This is the hollow motor shaft of a robot joint, turning at up to 3600 rpm with 1.2 N m, round a cable tube 17 mm across that turns separately. Positions run rearward from the front bearing's front face. Two 25 x 37 x 7 mm ball bearings sit at 0 to 7 and 27.6 to 34.6 mm. A magnet ring of 33 mm bore lies from 9.1 to 27.1. The wave generator sits from -9.1 to 0 and a brake disc from 36.6 to 39; both have bores of about 24.5 mm with two flats 23.46 mm apart. A seal's 22 mm lip runs at about -18, and a ring that turns separately stands at -21.1. An encoder ring of 21.98 mm bore is pressed on from 39.3 and must run true to the bearings. The cable tube's own bearing, 22 mm across, begins at 44.2, and the shaft must end before it. The seal's side is greasy; 900 shafts a year.

The bore comes first: 18 mm leaves 0.5 mm round the cable tube. That leaves 3.25 mm of wall under the wave generator. A standard key for this diameter is cut 4 mm deep and would break through, so generator and brake disc sit on pairs of flats 23.4 mm apart, which still leave 2.7 mm.

I turn the shaft from 42CrMo4 and mill the flats. At 3600 rpm the seal's lip rubs at 4.1 m/s, which calls for a track of about 55 HRC, and the tempered steel has only some 30. So the shaft is nitrided 0.3 mm deep, and grinding takes no more than 0.05 mm off that skin. Both bearing seats, the seal's track and the encoder's seat are then ground in one holding, so they run true to one another. Diameters step down both ways from a 35 mm collar, against which the magnet ring stops, so everything slides on from its own end. The magnet seat is 32.96 mm, which leaves a film for bonding. The shoulders behind the bearings are 27.6 mm across and touch only the inner rings. Both ends are 22 mm, with 2 mm of wall, and the shaft is 64.5 mm long.

The model, in OpenSCAD:

```openscad
// Large rotor shaft. Hollow motor shaft; its nose runs in the inner seal, and its tail carries the motor's encoder ring.
// z runs rearward; z = 0 lies 2.1 mm behind the front bearing's front face.

$fn = 96;

eps = 0.01;

EDGE = 0.5;  // lead-in chamfer
FINE = 0.3;  // chamfer on thin walls
BOND = 0.04;  // play of a bonded seat
TIGHT = 0.01;  // of a ball bearing's seat on its shaft, m5
RUNNING_GAP = 0.5;  // between a front ring and the next link

SEAL = 4;  // width of both lip seals
GEAR_RECESS = 0.6;  // in the middle wall
BALL_LIP = 1;
COIL_GAP = 1;  // room at the front end winding
MAGNET_OVER = [0.4, 1.6];  // magnets beyond the stack, front and rear
COIL_GROOVE = 3;  // depth of the groove for the front end winding in the middle wall
WAVE_SPRING = 0.7;  // fitted height
BRAKE_HUB = 3.7;  // from the brake's foot to the end of its disc's hub
RING_WEB = 0.6;

front = 50;
roller_w = 10;
clamp_t = 2.5;
spline_w = 7.5;
cup_length = 21.3;
boss_t = 4.3;
nut_t = 5;
shaft_bore = 18;
ball_d = 25;
ball_w = 7;
ball_inner = 28.8;
nose_d = 22;
guide_w = 4;
rotor_bore = 33;
stack = 16;
coil = 4.5;
brake_w = 12;

// Places along the joint's axis. z = 0 is the side port's axis, the output faces -z, the port +x.
z_nose = -front + RUNNING_GAP;
z_roller = z_nose + SEAL + EDGE;
z_clamp = z_roller + roller_w;
z_cup = z_clamp + clamp_t;
z_nut = z_cup + boss_t;
z_collar = z_nut + nut_t;
z_tip = z_collar + EDGE;
z_spline = z_cup + cup_length;
z_wall = z_spline + spline_w;
z_front_ball = z_wall + GEAR_RECESS + BALL_LIP;
z_floor = z_front_ball + ball_w;
z_groove = z_floor - COIL_GROOVE;
z_stack = z_groove + COIL_GAP + coil;
z_magnet = z_stack - MAGNET_OVER[0];
z_rear_ball = z_stack + stack + MAGNET_OVER[1] + EDGE;
z_brake = z_rear_ball + ball_w + WAVE_SPRING;
z_seat = z_brake + BRAKE_HUB + FINE;
z_web = z_brake + brake_w + FINE;
z_guide = z_web + RING_WEB - guide_w;
z_shaft = z_guide - FINE;
flat_d = ball_d - 0.5;  // the shaft where it carries flats, under wave generator and brake disc
flats = ball_d - 1.6;

module rotor_shaft_section() {
    bore = shaft_bore / 2;
    nose = nose_d / 2;
    end = flat_d / 2;
    ball = (ball_d + TIGHT) / 2;
    seat = (rotor_bore - BOND) / 2;
    abut = ball_inner / 2 - 0.6;
    collar = rotor_bore / 2 + 1;
    shoulder = z_floor + 0.4;

    polygon([
        [bore, z_tip],
        [nose - EDGE, z_tip], [nose, z_tip + EDGE],
        [nose, z_spline],
        [end - FINE, z_spline], [end, z_spline + FINE],
        [end, z_front_ball], [ball, z_front_ball],
        [ball, z_floor], [abut, z_floor],
        [abut, shoulder], [collar, shoulder],
        [collar, z_magnet], [seat, z_magnet],
        [seat, z_rear_ball - EDGE - FINE], [seat - FINE, z_rear_ball - EDGE],
        [abut, z_rear_ball - EDGE], [abut, z_rear_ball],
        [ball, z_rear_ball], [ball, z_brake],
        [end, z_brake], [end, z_seat],
        [nose, z_seat],
        [nose, z_shaft - FINE], [nose - FINE, z_shaft],
        [bore, z_shaft]
    ]);
}

// [z from, z to] of the flats for the wave generator and for the brake disc
shaft_flats = [
    [z_spline - eps, z_front_ball - EDGE],
    [z_brake + EDGE, z_seat + eps]
];

module shaft() {
    difference() {
        rotate_extrude() rotor_shaft_section();
        for (flat = shaft_flats, side = [-1, 1])
            translate([0, side * (flats / 2 + 2), (flat[0] + flat[1]) / 2])
                cube([ball_d, 4, flat[1] - flat[0]], center = true);
    }
}

shaft();
```
